In a small spring-applied brake, three of these hold a fixed plate at a set distance from the magnet's pole face, each round an M2 screw on a 27 mm circle. Between plate and pole face lie a friction disc, 2.0 mm thick and 23.2 mm across, and a steel armature 2.3 mm thick, which needs 0.1 mm of travel, true within 0.03 mm. The armature slides along the three pieces and leans on them with up to 17 N in all when the brake holds. The brake runs dry and dusty at up to 130 °C in a 32.4 mm bore, and 60,000 pieces are needed a year.

Length is what matters here, because it sets the brake's gap: 2.0 + 2.3 + 0.1 = 4.4 mm. Both ends are ground, since a parted face would not keep the gap within 0.03 mm.

The outside is 3.2 mm. On the 27 mm circle its inner side then lies 11.9 mm from the axis, 0.3 mm clear of the disc's rim. The bore is 2.1 mm, a close fit on an M2 screw, so the three pieces stand where the armature expects them. The wall is 0.55 mm.

Even if one piece takes all 17 N, the mean pressure on its projected area is 17 / (3.2 × 2.3) = 2.3 MPa, so it needs no hardening. Free-cutting steel, drilled and parted from drawn bar, suits 60,000 a year, and the drawn surface serves as the slideway.

The model, in FreeCAD:

```python
"""Brake spacer."""

import FreeCAD as App
import Part
from FreeCAD import Vector

BRAKE_GAP = 0.1  # within 0.03, since spacers, armature and disc are finished on both faces
ARMATURE_T = 2.3
DISC_T = 2
SPACER_D = 3.2
SPACER_BORE = 2.1
SPACER_L = DISC_T + ARMATURE_T + BRAKE_GAP

plain = Part.makeCylinder(SPACER_D / 2, SPACER_L)
bore = Part.makeCylinder(SPACER_BORE / 2, SPACER_L + 2, Vector(0, 0, -1))

result = plain.cut(bore)
Part.show(result)
```
